- One of three jaws of a hand-tightened drill chuck for bits of 1 to 10 mm.
- Datum: rear face of the chuck body, on its axis.
- Slides in a 6 mm hole that slants inward by 15° and meets the axis at 66.5 mm. The body's nose ends at 54.5 mm.
- A nut round the jaws, at 25 to 31 mm, drives them by a conical 60° thread of 1.5 mm axial pitch. Its crests lie at 13.6 mm radius at the rear and 12.0 mm at the front.
- With the chuck shut, the thread's crests meet this jaw at 25.75 mm and every 1.5 mm onward.
- A stop at the rear allows 18.6 mm of travel along the hole.
- Load: 6 Nm by hand on the nut gives about 800 N along the chuck's axis per jaw, plus 330 N sideways from a stalled 10 mm bit.
- Oil and chips.
- 4,000 a year.

Hard bits turn under these faces, so the jaw is case-hardening steel 16MnCr5, turned, toothed, hardened and ground.

It is a 5.96 mm pin, 44 mm long, with 0.04 mm of play in its hole. Two flanks at 120° let the three jaws close against each other. Between them a narrow gripping land lies 0.4 mm from the axis, so the shut chuck holds 0.8 mm. Travel of 18.6 mm moves the land out by 4.8 mm, which opens the chuck to 10.4 mm.

Sixteen teeth cover the twelve turns of travel and the nut's own four turns. Those four share the 800 N, about 200 N each. The gaps are 60° grooves, 1.05 mm deep, and begin at 24.25 mm to suit the thread.

Their floors are curved to 11.6 mm radius, which suits the small front end of the thread; the larger turns then clear as well. The front of the back stays smooth, so about 5 mm still bears in the body's nose when shut.

CAD program (FreeCAD, mm):

```python
"""Jaw A."""

import FreeCAD as App
import Part
from FreeCAD import Vector
from math import cos, radians, sin, tan

PLAY = 0.04
JAW_TIP = 66.5
JAW_D = 6
JAW_SLANT = 15
JAW_L = 44
JAW_LAND = 0.4
JAW_TEETH = 16
JAW_PITCH = 1.5
TOOTH_DEEP = 1.05
NUT_Z = 25
NUT_THREAD_L = 6
SLOPE = tan(radians(JAW_SLANT))
JAW = App.Placement(Vector(0, 0, JAW_TIP), App.Rotation(Vector(0, 1, 0), -JAW_SLANT)) * App.Placement(Vector(0, 0, -JAW_L), App.Rotation())  # the first jaw, shut; its origin is its tail


def polar(radius, angle):
    return radius * cos(radians(angle)), radius * sin(radians(angle))


def jaw_cone(z):
    """Diameter over the jaws' backs at z."""
    return JAW_D / cos(radians(JAW_SLANT)) + 2 * (JAW_TIP - z) * SLOPE


TOOTH_ARC = jaw_cone(NUT_Z + NUT_THREAD_L) / 2 - TOOTH_DEEP  # the teeth are curved to the nut's smallest turn


def tooth_gaps(number):
    """Radius and z at the bottom of each gap of jaw 0, 1 or 2: each lies a third of a pitch further on."""
    return [(jaw_cone(z) / 2 - TOOTH_DEEP, z) for z in (NUT_Z + JAW_PITCH * (k + number / 3 - 0.5) for k in range(JAW_TEETH + 1))]


number = 0

chuck, flank = JAW.inverse(), 2 * tan(radians(30))
profile = [
    Vector(TOOTH_ARC + 2, 0, -flank),
    Vector(TOOTH_ARC + 2, 0, flank),
    Vector(TOOTH_ARC, 0, 0),
]
gap = Part.Face(Part.makePolygon(profile + profile[:1])).revolve(Vector(0, 0, 0), Vector(0, 0, 1), 60)

# two flanks that meet the other jaws, and the gripping land
corners = [polar(r, a) for r, a in ((2 * JAW_LAND, -60), (40, -60), (40, 60), (2 * JAW_LAND, 60))]
points = [Vector(x + 0.01, y, 0) for x, y in corners]
wedge = Part.Face(Part.makePolygon(points + points[:1])).extrude(Vector(0, 0, JAW_TIP))
wedge.Placement = chuck

jaw = Part.makeCylinder((JAW_D - PLAY) / 2, JAW_L + 1).common(wedge)
for radius, z in tooth_gaps(number):
    tool = gap.copy()
    tool.Placement = chuck * App.Placement(Vector(radius - TOOTH_ARC, 0, z), App.Rotation(Vector(0, 0, 1), -30))
    jaw = jaw.cut(tool)

result = jaw.removeSplitter()
Part.show(result)
```
